Two feet carry a transformer's core and coils in the tank, each bearing 3.5 kN at rest and twice that when the lorry jolts; 1,000 are made a year. From the middle of a foot, the core presses down over 49 mm to each side, rubber rings 60 mm across with a 30 mm bore hold the foot up at 88 mm to each side, and inside them stand 20 mm locating pins, welded to the tank floor 8 mm below the foot, over which the heavy core is lowered blind. At 130 mm to each side an M12 bolt comes down from the core's clamps and reaches 13 mm below the foot's top face, all in oil.

The foot is a beam on two cushions. With 7 kN over the middle 98 mm, the bending moment is 3,500 x (88 - 24.5) = 222 Nm. A flat bar of 60 x 15 mm then sees 222,000 / 2,250 = 99 MPa, well within S235.

The 15 mm also gives the M12 bolts their 13 mm of thread in the bar itself, so no nuts are needed under the foot. The 60 mm width matches the cushions. At 300 mm long, the bar runs 20 mm past the bolt holes.

The pin holes are 22 mm, 1 mm free all round. Because the core comes down blind, they are countersunk from below to 34 mm at 90°. That guides the pins in and clears the weld at their feet. Sawn flat bar needs only drilling, countersinking and tapping, in one jig, so that pins and clamp bolts agree.

CAD program (build123d, mm):

```python
"""Core foot. The holes for the locating pins are countersunk from below, as a lead-in and to clear their welds."""

from build123d import *

SIDES = (-1, 1)
LOCATOR_Y = 88
LOCATOR_HOLE = 22
LOCATOR_SINK = 34
PACKETS = ((130, 49), (120, 65), (105, 78), (90, 86), (70, 94), (50, 99))
FOOT_L = 300
FOOT_W = 60
FOOT_T = 15
CLAMP_BOARD_T = 3
CORE_Y = PACKETS[-1][1]
CLAMP_Y = CORE_Y + CLAMP_BOARD_T
CLAMP_HOLE_Y = CLAMP_Y + 28


def plate(length, width, thickness, holes=()):
    """A rectangle lying on z = 0, with (x, y, d) holes."""
    with BuildPart() as part:
        with BuildSketch():
            Rectangle(length, width)
            for x, y, d in holes:
                with Locations((x, y)):
                    Circle(d / 2, mode=Mode.SUBTRACT)
        extrude(amount=thickness)
    return part.part


with BuildPart() as part:
    add(plate(FOOT_W, FOOT_L, FOOT_T, [(0, side * CLAMP_HOLE_Y, 12) for side in SIDES]))
    with Locations(Rot(180, 0, 0)), Locations([(0, side * LOCATOR_Y) for side in SIDES]):
        CounterSinkHole(LOCATOR_HOLE / 2, LOCATOR_SINK / 2, counter_sink_angle=90)

result = part.part
```
